Two identical cheeks form the front suspension arm of a tracked robot, one on each side of its shock. I need the cheek.

From the pivot's centre, the shock's pin is 75 mm straight above, and the wheel axle 130 mm forward and 50 mm below. A plastic bush, 22.08 mm outside, is pressed in at the pivot. The shock pin's spigot is 8.96 mm and the axle's 14.98 mm. Both pins have shoulders that the cheek is screwed against, and these must not work loose.

The shock pushes forward and 18° downward on its pin. Design for 4 kN in a hard landing, shared by both cheeks. The cheeks stand 32 mm apart between frame plates 56 mm apart, and at least 6 mm a side must stay free for bush flange, washer and play.

Outdoors, in mud. 80 a year.

There are 12 mm a side between cheek gap and frame plate, of which 6 must stay free, so a flat 5 mm plate fits with 1 mm to spare. In 6061-T6 it is laser-cut; the three holes are then reamed in a jig, because their spacing sets the wheel's alignment. They are 22, 9 and 15 mm, with 0.4 mm lead-ins.

The outline is a band drawn round three bosses: 22 mm radius at the pivot, 13 at the shock, 18 at the axle. That makes a triangle, so the shock's push is partly carried along its sides. A rounded triangular window removes the middle, which does little.

As a check I let the limb from pivot to shock work alone. With 2 kN × cos 18° at 75 mm, on a section 44 mm wide less the 22 mm hole, it reaches about 100 MPa, against a yield of about 240.

The plate is powder-coated, but the seats round the holes are masked on both faces. Paint under a clamped shoulder would creep and let the screws slacken.

The part in FreeCAD (millimetres):

```python
"""Root cheek. One side of the front arm. It is drawn lying flat about the pivot's centre: -x is forward, and +y is up."""

import math
import FreeCAD as App
import Part
from FreeCAD import Vector


def polar(origin, length, angle):
    return origin[0] + length * math.cos(math.radians(angle)), origin[1] + length * math.sin(math.radians(angle))


BELT = 8
TREAD = 12
WHEELBASE = 630
FRONT_D = 160
FRONT_WHEEL = (-WHEELBASE / 2, BELT + TREAD + FRONT_D / 2)
WHEEL_BEARING = (15, 28, 7, 19.2)  # 6902-2RS, two in each hub
FRONT_PIVOT = (-185, 150)
CHEEK_T = 5
BUSH_D = 22
SHOCK_SPIGOT = 9
FRONT_LEVER = (75, 90)
FRONT_EYE = polar(FRONT_PIVOT, *FRONT_LEVER)
LEAD_IN = 0.4  # on both mouths of each reamed hole


def offset_from(origin, point):
    return point[0] - origin[0], point[1] - origin[1]


def rounded(corners):
    """A polygon through (x, y, corner radius), listed anticlockwise."""
    arcs = []
    for k, (x, y, radius) in enumerate(corners):
        corner = Vector(x, y, 0)
        back = (Vector(*corners[k - 1][:2], 0) - corner).normalize()
        ahead = (Vector(*corners[(k + 1) % len(corners)][:2], 0) - corner).normalize()
        half = back.getAngle(ahead) / 2
        reach = radius / math.tan(half)
        middle = (back + ahead).normalize() * (radius / math.sin(half) - radius)
        arcs.append((corner + back * reach, corner + middle, corner + ahead * reach))
    edges = []
    for arc, following in zip(arcs, arcs[1:] + arcs[:1]):
        edges.append(Part.Arc(*arc).toShape())
        edges.append(Part.LineSegment(arc[2], following[0]).toShape())
    return Part.Face(Part.Wire(edges))


def normals(circles):
    """The outward direction of each straight of a band round circles (centre, radius), listed anticlockwise."""
    return [math.degrees(math.atan2(b[1] - a[1], b[0] - a[0]) - math.acos((ra - rb) / math.dist(a, b)))
            for (a, ra), (b, rb) in zip(circles, circles[1:] + circles[:1])]


def band(circles):
    """The area inside a band drawn taut round those circles."""
    ways = normals(circles)
    edges = []
    for k, (centre, radius) in enumerate(circles):
        following, next_radius = circles[(k + 1) % len(circles)]
        sweep = (ways[k] - ways[k - 1]) % 360
        start, middle, end = [Vector(*polar(centre, radius, ways[k - 1] + turn), 0) for turn in (0, sweep / 2, sweep)]
        edges.append(Part.Arc(start, middle, end).toShape())
        edges.append(Part.LineSegment(end, Vector(*polar(following, next_radius, ways[k]), 0)).toShape())
    return Part.Face(Part.Wire(edges))


def plate(outline, thick, fits, windows=()):
    """A flat plate about z = 0; fits (reamed or milled, and chamfered) are (place, diameter)."""
    base = Vector(0, 0, -thick / 2)
    part = outline.translated(base).extrude(Vector(0, 0, thick))
    for (x, y), diameter in fits:
        part = part.cut(Part.makeCylinder(diameter / 2, thick, Vector(x, y, -thick / 2)))
    for window in windows:
        part = part.cut(window.translated(base).extrude(Vector(0, 0, thick)))
    mouths = [e for e in part.Edges if isinstance(e.Curve, Part.Circle)
              and any(math.dist((e.Curve.Center.x, e.Curve.Center.y), p) < 0.01 and abs(e.Curve.Radius - d / 2) < 0.01 for p, d in fits)]
    return part.makeChamfer(LEAD_IN, mouths)


def cheek_fits(pivot, eye, axle):
    return [((0, 0), BUSH_D), (offset_from(pivot, eye), SHOCK_SPIGOT), (offset_from(pivot, axle), WHEEL_BEARING[0])]


ROOT_FITS = cheek_fits(FRONT_PIVOT, FRONT_EYE, FRONT_WHEEL)

(pivot, _), (eye, _), (axle, _) = ROOT_FITS

result = plate(band([(pivot, 22), (eye, 13), (axle, 18)]), CHEEK_T, ROOT_FITS, windows=[rounded([(-28, -3, 6), (-16, 48, 6), (-102, -32, 6)])])
Part.show(result)
```
